This is a folding propeller blade for a crop-spraying drone whose rotor turns anticlockwise, seen from above. Two blades make a propeller.

Measure from the blade's pivot, which lies 31 mm from the rotor's axis. The pivot is a fixed steel sleeve just under 8 mm in diameter. The root sits between two slippery washers, 20 mm across, with 8 mm of height between them. A wave washer presses on the upper one, so that friction holds the blade where it is put; it can yield another 0.2 mm to a thicker root. Neighbouring rotors are 800 mm apart, so the tip may reach at most 360 mm from the pivot.

Each blade must lift 30 N at 3,200 rpm and 59 N at 4,500 rpm. It has to fold by hand, and survive twigs, spray chemicals and careless loading. Hirers break blades, so a replacement must be cheap and match its partner in weight. Besides spares, we need 1,800 a year.

Cheap, matching blades at 1,800 a year call for injection moulding. PA6 with 30 % glass takes knocks and keeps its shape better than plain nylon.

The blade reaches 350 mm from its pivot. It is widest, 57 mm, at 92 mm out, and narrows to 12 mm at the tip. Pitch falls from 21 to 7 degrees, because the tip moves faster. Thickness falls from 4.5 to 1.5 mm. Along the blade both edges keep a land of at least 0.9 mm, so the mould fills and the edges don't chip.

The root is a 24 mm eye, 8 mm thick, with an 8.2 mm hole. Ring grooves from both faces avoid a thick lump that would sink. A 54 g blade pulls 0.054 x 0.17 x 471² = 2.0 kN at 4,500 rpm. Over about 100 mm² beside the hole that is 20 MPa. Bending near the root is to be tested.

A small flat on the end of the root takes the gate.

The model, in CadQuery:

```python
"""Blade CCW."""

import cadquery as cq

BLADE_PIVOT = 31
ROOT_D = 24
ROOT_T = 8
BLADE_SLEEVE_D = 8
PROP_R = 381
BLADE_L = PROP_R - BLADE_PIVOT
BLADE_ROWS = [(0, 10, 20, 4.4, 3.4, 0, 0), (12, 10.5, 21, 4.4, 3.2, 0, 0), (26, 11.5, 24, 4.5, 2.6, 7, 0), (45, 13, 31, 4.5, 1.6, 17, -0.5),
              (68, 16, 46, 4.5, 1, 21, -1), (92, 19, 57, 4.5, 0.9, 20, -1), (120, 19, 55, 4.4, 0.9, 18, 0), (160, 18, 49, 4.1, 0.9, 15, 1.5),
              (210, 16, 41, 3.6, 0.9, 12, 3), (260, 14, 33, 3, 0.9, 10, 5), (305, 12, 26, 2.5, 0.9, 8, 6.5), (335, 9, 20, 2.1, 0.9, 7, 7.5),
              (BLADE_L, 3, 12, 1.5, 0.9, 7, 8)]


def turned(profile):
    return cq.Workplane("XZ").polyline(profile).close().revolve(360, (0, 0), (0, 1))


def aerofoil(x, lead, chord, thick, land, pitch, rise):
    """The blade's section at one station: a full back, a nearly flat face, and a land at each edge."""
    shape = ((0, 0), (0.06, 0.5), (0.16, 0.85), (0.32, 1), (0.55, 0.84), (0.8, 0.43), (1, 0))
    place = cq.Location((x, lead - chord / 2, rise), (pitch, 0, 0))
    back, face = ([cq.Vector((place * cq.Location((0, chord * (0.5 - u), way * (land / 2 + share * (thick - land) * h)))).toTuple()[0])
                   for u, h in shape]
                  for way, share in ((1, 0.85 - 0.5 * land / thick), (-1, 0.15 + 0.5 * land / thick)))
    steps = [u for u, _ in shape]
    return cq.Wire.assembleEdges([cq.Edge.makeSpline(back, parameters=steps), cq.Edge.makeLine(back[-1], face[-1]),
                                  cq.Edge.makeSpline(face, parameters=steps), cq.Edge.makeLine(face[0], back[0])])


def make_blade_ccw():
    blade = cq.Workplane(obj=cq.Solid.makeLoft([aerofoil(*row) for row in BLADE_ROWS]))
    root = turned([(0, -ROOT_T / 2), (ROOT_D / 2 - 0.1, -ROOT_T / 2), (ROOT_D / 2, 0), (ROOT_D / 2 - 0.1, ROOT_T / 2), (0, ROOT_T / 2)])
    core = turned([(6.6, ROOT_T / 2), (6.9, 1.7), (8.9, 1.7), (9.2, ROOT_T / 2)])
    gate = cq.Workplane("XY").box(1, ROOT_D, 2 * ROOT_T).translate((0.4 - ROOT_D / 2 - 0.5, 0, 0))
    bore = cq.Workplane("XY").circle(BLADE_SLEEVE_D / 2 + 0.1).extrude(ROOT_T, both=True)
    return (
        blade.union(root)
        .cut(core).cut(core.mirror("XY"))  # the eye is cored from both faces
        .cut(gate)  # flat for the gate
        .cut(bore)
    )


result = make_blade_ccw()
```
